Four of these join floor and shelf in a delivery robot's cabinet. The front pair also borders the doorway.

- Floor and shelf lie 390 mm apart. Each is a 3 mm plate, fixed with two M5 x 12 screws 16 mm apart, square to the cabinet's side.
- One edge backs the cargo space's plastic wall, which is fixed to it with M4 x 12 screws through 3 mm, at heights of 70 and 320 mm.
- Room, from that wall's outside: a door's arm passes 30 mm out. From the upright's middle, a door guide begins 10 mm to the rear and a sensor 20 mm to the front.
- Load: 190 N in compression. A push on the cabinet adds 10 N of side force at the top.
- 1,200 a year.

The space between wall and door arm is 30 mm, and flat bar of 28.6 x 11.1 mm fits it with 1.5 mm to spare. So the section comes from stock, in 6061-T6, and work is left only on the ends and one edge.

The load is small for it. In its weak direction the bar would buckle at π² x 69,000 x 3,267 / 390², or about 15 kN, against 190 N. A side force of 10 N bends it with at most 7 MPa, even if only one end holds.

What matters is square ends, as they keep the cabinet upright. They are milled to length. Two M5 threads in each end, 16 mm apart, also stop the bar from turning.

Two M4 threads in the narrow edge hold the wall. All threads are 13 mm deep, for screws that reach in 9. Both ends are alike and the edge holes lie at equal distances from them, so the bar can't be fitted upside down.

The model, in build123d:

```python
"""Lower upright."""

from build123d import *

SIDES = (1, -1)  # left, right
LEVEL_HIGH = (390, 316)
LINER_SCREW = 70
UPRIGHT, UPRIGHT_HOLES = (28.575, 11.112), 16  # the front ones are the doorway's jambs, and leave a slot under 12 mm to the cabinet's side skin, for the door's arm
UP = (Align.CENTER, Align.CENTER, Align.MIN)


def pair(across, x=0, y=0):
    return [(x + side * across / 2, y) for side in SIDES]


def facing(point, way):
    """A place whose z points along way."""
    return Location(Plane(point, z_dir=way))


def liner_screw_heights(level):
    return LINER_SCREW, LEVEL_HIGH[level] - LINER_SCREW


level = 0

with BuildPart() as bar:
    Box(*UPRIGHT, LEVEL_HIGH[level], align=UP)
    with Locations(*[facing((x, y, z), (0, 0, way)) for x, y in pair(UPRIGHT_HOLES) for z, way in ((0, -1), (LEVEL_HIGH[level], 1))]):
        Hole(2.5, 13)
    with Locations(*[facing((-UPRIGHT[0] / 2, 0, z), (-1, 0, 0)) for z in liner_screw_heights(level)]):
        Hole(2, 13)

result = bar.part
```
